Design the spring of a small one-way brake. It grips a fixed hardened drum and, directly above, a rotating hub, both 7.6 mm across. Heights are from the drum's foot: a flange ends at 0.3, the drum at 3.70, the hub runs from 3.75 to 4.85, and a roof closes the space at 4.85. The surrounding bore is 8.8 mm. A load turns the hub clockwise, seen from above, and must be held: 73 N mm in normal use, 149 after a stall. The other way the spring may drag no more than 5 N mm. The hub pulls it by a notch 1.1 mm wide. A wheel releases it by pushing an end that stands out through a window in that bore to about radius 5.3, square to the notch and about 65 degrees clockwise from it. Greased friction is taken as 0.08. We use 1,500 a year.

A clockwise pull at the top must tighten the coil, so it is wound left-handed. Square wire of 0.4 mm lies flat on the drum: 9.75 turns at 0.41 mm pitch make 4.4 mm, in a space of 4.55.

The free bore is 7.3 mm, and the free coil has 9.75 x 4.0/3.85 = 10.13 turns, because it unwinds by 0.38 of a turn as it is opened onto the drum. Opening it to 7.6 takes E I (1/3.85 - 1/4.0) = 4.3 N mm, which is the drag. About 7.5 working turns on the drum multiply that to 4.3 x (e^3.77 - 1) = 182 N mm, above the 149 needed. Two turns on the hub take most of the pull before it reaches the upper tang.

Both tangs have a 0.8 mm bend and a 0.4 mm straight end. The upper one points in to the notch, the lower one out to the wheel.

It is coiled from spring steel on an arbor smaller than the drum, then stress-relieved.

CAD program (CadQuery, mm):

```python
"""Brake spring. As fitted, from the lower tang, which points out beside +x, up to the upper tang, which points in.
z = 0 is the spring's underside, 0.35 above the drum's foot."""

import math

import cadquery as cq

DRUM_D = 7.6
SPRING_WIRE = 0.4
SPRING_PITCH = 0.41
SPRING_TURNS = 9.75
SPRING_R = (DRUM_D + SPRING_WIRE) / 2
TANG_R = 0.8
TANG_L = 0.4
LOWER_TANG = 180  # degrees; only the angle between the two tangs counts here
UPPER_TANG = (LOWER_TANG - 360 * SPRING_TURNS) % 360

rise = SPRING_TURNS * SPRING_PITCH
outer, inner = TANG_R + SPRING_WIRE / 2, TANG_R - SPRING_WIRE / 2
diagonal = math.sqrt(0.5)

tang = (
    cq.Workplane("XY")
    .moveTo(TANG_R - outer, 0)
    .threePointArc((TANG_R - outer * diagonal, outer * diagonal), (TANG_R, outer))
    .lineTo(TANG_R + TANG_L, outer)
    .lineTo(TANG_R + TANG_L, inner)
    .lineTo(TANG_R, inner)
    .threePointArc((TANG_R - inner * diagonal, inner * diagonal), (TANG_R - inner, 0))
    .close()
    .extrude(SPRING_WIRE)
)
lower_tang = tang.translate((SPRING_R, 0, 0))
upper_tang = (
    tang.rotate((0, 0, 0), (0, 0, 1), 180)
    .translate((SPRING_R, 0, rise))
    .rotate((0, 0, 0), (0, 0, 1), UPPER_TANG - LOWER_TANG)
)

helix = cq.Wire.makeHelix(
    SPRING_PITCH, rise, SPRING_R, center=cq.Vector(0, 0, SPRING_WIRE / 2), lefthand=True
)
spring = (
    cq.Workplane("XZ", origin=(SPRING_R, 0, SPRING_WIRE / 2))
    .rect(SPRING_WIRE, SPRING_WIRE)
    .sweep(helix, isFrenet=True)
    .union(lower_tang)
    .union(upper_tang)
)

result = spring
```
